A rover's arm joint turns on a crossed roller bearing whose two rings end flush with each other. A flat arm plate is bolted to the inner ring and reaches far over the outer one, which stands still. Something must keep the plate from rubbing.

- Datum: the flush face of the bearing, on its axis.
- The inner ring reaches to 44 mm diameter and has six M3 threads on a 28 mm circle.
- A 20 mm spigot stands 4.5 mm out of the inner ring, the last 0.5 mm of it chamfered, and must still centre the plate over at least 3.5 mm.
- The M3 screws, class 12.9, clamp plate and ring together on degreased faces. The joint passes 20 N·m, 45 at peak, by friction.
- Two joints a rover, four pieces a year.

A flat washer under the plate does it, laser cut from 0.5 mm stainless 304 sheet and deburred. Sheet is even in thickness, which keeps the arm plate square to the axis, and a hard metal does not creep under the screws as plastic would.

At 0.5 mm the plate clears the fixed ring, and 4 mm of the spigot is left. Less its chamfer, 3.5 mm centres the plate, just what is needed, so the washer must not be thicker.

The outside diameter is 41 mm. That stays 1.5 mm inside the seam between the rings, so the washer cannot touch the outer one even when the screw holes let it shift a little. It still covers the whole screw circle, where the clamping force passes. Both its faces must be degreased before it goes in: at a friction of 0.15, six screws of 4 kN each hold 50 N·m at 14 mm radius, little more than the peak. The bore is 20.3 mm, loose on the spigot, because the washer centres nothing. Six 3.4 mm holes let the M3 screws through.

The part in OpenSCAD (millimetres):

```openscad
// Output shim.

$fn = 96;

eps = 0.01;

M3_CLEARANCE = 3.4;
RING_BORE = 20;
OUTPUT_SHIM_D = 41;
OUTPUT_SHIM_T = 0.5;  // keeps the driven plate off the fixed ring
OUTPUT_SCREWS_D = 28;
OUTPUT_SCREWS = 6;

module holes(d, circle_d, count, depth) {
    for (k = [0 : count - 1])
        rotate([0, 0, 360 * k / count])
            translate([circle_d / 2, 0, -eps])
                cylinder(d = d, h = depth + 2 * eps);
}

difference() {
    cylinder(d = OUTPUT_SHIM_D, h = OUTPUT_SHIM_T);
    translate([0, 0, -eps])
        cylinder(d = RING_BORE + 0.3, h = OUTPUT_SHIM_T + 2 * eps);
    holes(M3_CLEARANCE, OUTPUT_SCREWS_D, OUTPUT_SCREWS, OUTPUT_SHIM_T);
}
```
